House the mains connections of one fan, in its air stream: a four-pole terminal strip (31 x 16.5 x 13 mm, two 2.2 x 13 mm screws 16 mm apart, their heads seated 6.4 mm up) and a capacitor of 32 x 21 x 11 mm. Motor leads leave through a grommet for an 8 mm hole.

The box stands on an earthed steel tray, held by one M4 stud, our datum. The supply cable comes up through the tray 57 mm along, with an earth screw beside it. One box must serve both fans:

- Fan A: cable 10 mm to one side of the centre line, earth screw 10 mm to the other.
- Fan B: cable on the line, earth screw 11 mm aside.

At A, an impeller passes 32 mm above the tray. At B, a 175 mm impeller turns alongside, its axis 109 mm aside and 28 mm along. A lid will close the top with two 2.9 mm screws. 4,000 a year; at most one side pull in the mould.

Mains parts beside earthed metal call for an insulating, flame-retardant box, so I mould it in ABS V0 with 1.5 mm walls. It is 104 x 36 x 26 mm, low enough to leave 6 mm under the impeller at A for lid and screw heads.

Three overlapping 12.6 mm holes in the floor make one slot across the box. Cable and earth screw come up through it in either arrangement, so one mould serves both fans.

The terminal strip stands on bosses and ribs 8.5 mm high, which keeps its screws off the tray. The capacitor fits between three walls at the far end and is bedded in sealant. A raised pad round the stud takes the nut.

One lid boss stands in a corner. The other is outside the wall, beside the capacitor, where there is no room inside. Both are cored from below to avoid sink marks. The grommet's hole in the end wall takes the mould's only side pin.

The part in FreeCAD (millimetres):

```python
"""Terminal box. Encloses cable entry, earth screw, terminal strip and capacitor.

The origin is on the tray, where fan B's cable comes up; the stud is at x = -57, y = 0.
"""

import math

import FreeCAD as App
import Part
from FreeCAD import Vector

CABLE_X = 290
CABLE_Y = 95
PILOT = 2.3
M4_CLEAR = 4.5
CLAMP_X = 233
BOX_YS, BOX_X, BOX_L, BOX_W, BOX_H, BOX_WALL, BOX_PAD = (85, 95), -17, 104, 36, 26, 1.5, 2.8
BOX_STUD, LID_SCREWS, GROMMET_Z, GROMMET_HOLE = (CLAMP_X - CABLE_X, 0), ((-65, 14), (24, -20.5)), 16, 8
STRIP_X = -39
STRIP_Z = 8.5
POLE_PITCH = 8
STRIP_W = 16.5
STRIP_SCREWS = [(STRIP_X, n * POLE_PITCH) for n in (-1, 1)]
STUD_FLANGE = 1


def outline(x, z, length, width, radius):
    a, b = length / 2 - radius, width / 2 - radius
    corners = [Vector(x + a, b, z), Vector(x - a, b, z), Vector(x - a, -b, z), Vector(x + a, -b, z)]
    if radius == 0:
        return Part.makePolygon(corners + corners[:1])
    sides = [Vector(0, radius, 0), Vector(-radius, 0, 0), Vector(0, -radius, 0), Vector(radius, 0, 0)]
    edges = []
    for n, side in enumerate(sides):
        edges.append(Part.makeCircle(radius, corners[n], Vector(0, 0, 1), 90 * n, 90 * n + 90))
        edges.append(Part.makeLine(corners[n] + side, corners[(n + 1) % 4] + side))
    return Part.Wire(edges)


def tapered_block(x, z, length, width, radius, height, taper):
    """Block on a rectangle centred at (x, 0, z); a positive taper narrows it upwards."""
    grow = -height * math.tan(math.radians(taper))
    top_radius = radius + grow if radius else 0
    return Part.makeLoft([
        outline(x, z, length, width, radius),
        outline(x, z + height, length + 2 * grow, width + 2 * grow, top_radius),
    ], True, True)


def box_room():
    return tapered_block(BOX_X, BOX_WALL, BOX_L - 2 * BOX_WALL, BOX_W - 2 * BOX_WALL, 1, BOX_H, -0.6)


room = box_room()
box = tapered_block(BOX_X, 0, BOX_L, BOX_W, 2.5, BOX_H, -0.6).cut(room)

# supply cable and earth screw, as placed at fan A and at fan B
pitch = CABLE_Y - BOX_YS[0]
for y in (-pitch, 0, pitch):
    box = box.cut(Part.makeCylinder(6.3, BOX_WALL, Vector(0, y, 0)))

stud = Vector(*BOX_STUD, 0)
box = box.fuse(Part.makeCone(5.5, 5, BOX_PAD, stud)).removeSplitter()
box = box.cut(Part.makeCylinder(3.1, STUD_FLANGE + 0.2, stud))
box = box.cut(Part.makeCylinder(M4_CLEAR / 2, 2 * BOX_PAD, stud - Vector(0, 0, 1)))

added = []
for places, high, root, top in ((STRIP_SCREWS, STRIP_Z, 2.5, 2.3), (LID_SCREWS[:1], BOX_H, 3.6, 3.3), (LID_SCREWS[1:], BOX_H, 3.1, 3.4)):
    for x, y in places:
        added.append(Part.makeCone(root, top, high, Vector(x, y, 0)))
for side in (-1, 1):  # ribs under the strip
    added.append(tapered_block(STRIP_X + side * (STRIP_W - 4) / 2, 0, 1.2, BOX_W - BOX_WALL, 0, STRIP_Z, 0.6))
box = box.multiFuse(added).removeSplitter()

for x, y in STRIP_SCREWS:
    box = box.cut(Part.makeCone(0.8, 0.9, STRIP_Z - 1.3, Vector(x, y, 1.3)))
for x, y in LID_SCREWS:
    box = box.cut(Part.makeCone(PILOT / 2 - 0.05, PILOT / 2 + 0.05, 8.5, Vector(x, y, BOX_H - 8.5)))
    # the bosses are cored from below
    box = box.cut(Part.makeCone(2, 1.8, BOX_H - 10, Vector(x, y, 0)))

grommet = Vector(BOX_X - BOX_L / 2 - 2 * BOX_WALL, 0, GROMMET_Z)
box = box.cut(Part.makeCylinder(GROMMET_HOLE / 2, 4 * BOX_WALL, grommet, Vector(1, 0, 0)))

result = box
Part.show(result)
```
